Each main wheel of a 110 kg aeroplane turns on a fixed stub axle on a spring leg. Please design the axle; with two per aircraft we need 120 a year.

Measure along the axis from the tyre's middle, outboard positive. The leg is an aluminium plate 10 thick with a 12.2 hole, its outer face at -38. Two ball bearings, 12 bore and 8 wide, with a 14 spacer between their inner rings, fill -23 to 7. Their inner rings are 17 across. A brake disc turns between -25 and -23 and has a 25 hole. The wheel must come off outboard without disturbing the leg's fastening.

A hard landing puts 2,400 N on the tyre. The axle gets wet and gritty.

A plain bolt through wheel and leg would let the leg's fastening go whenever the wheel comes off. So the axle has its own nut at each end: M12 clamps it to the leg, M8 holds the wheel.

The bearing seat is 11.98, a sliding fit. It ends at 6.5, half a millimetre short of the bearings, so the M8 nut clamps the inner rings and not the axle. It does so through a washer 16 across and 1.6 thick, as the bare nut would barely reach past the 12 bore. A shoulder of 16 backs the inner ring without touching the outer one, and passes through the disc's hole.

At that shoulder the landing bends the 12 mm shank by 2,400 x 23 = 55 N·m, or 327 MPa. Mild steel would yield; 42CrMo4, hardened and tempered, holds it well. At the leg the moment is 91 N·m. A flange of 24 spreads it, and with 30 kN of clamping it does not lift until about 120 N·m, so the thread is spared the bending.

Everything but the flange's two flats is round, so it is turned and threaded from each end, the flats are milled, and it is blackened. Blackening keeps rust off only while it is oiled, so grease the axle whenever the wheel is off.

The M12 lock nut needs about 70 N·m for those 30 kN, and would turn a plain round axle with it. So the flange has two milled flats, 21 across, for a spanner. Set facing fore and aft, they leave its full height of 24 against the landing, and the flange lifts no sooner than a round one.

CAD program (CadQuery, mm):

```python
"""Main axle."""

import cadquery as cq

TRACK = 994
MAIN_RIM = (148, 46)
BOW_OUT = 459


def turned(*profile):
    """Revolves (radius, z) points about z."""
    return cq.Workplane("XZ").polyline(profile).close().revolve(360, (0, 0, 0), (0, 1, 0))


LEG_Z = BOW_OUT - TRACK / 2  # the leg's outer face, from the wheel
HUB_FACE = -MAIN_RIM[1] / 2
AXLE_FLATS = 21  # across the flange, for the spanner that holds the axle
AXLE_PROFILE = [
    (0, 21), (3.2, 21), (4, 20.2), (4, 9.5), (3.1, 9.5), (3.1, 6.5), (5.49, 6.5), (5.99, 6), (5.99, HUB_FACE), (8, HUB_FACE), (8, LEG_Z + 6), (12, LEG_Z + 6),
    (12, LEG_Z), (6, LEG_Z), (6, LEG_Z - 25), (5, LEG_Z - 26), (0, LEG_Z - 26),
]

# M12 through the leg, M8 outside the wheel
axle = turned(*AXLE_PROFILE).intersect(
    cq.Workplane("XY").box(AXLE_FLATS, 30, 200)  # only the flange is wider than the flats
)

result = axle
```
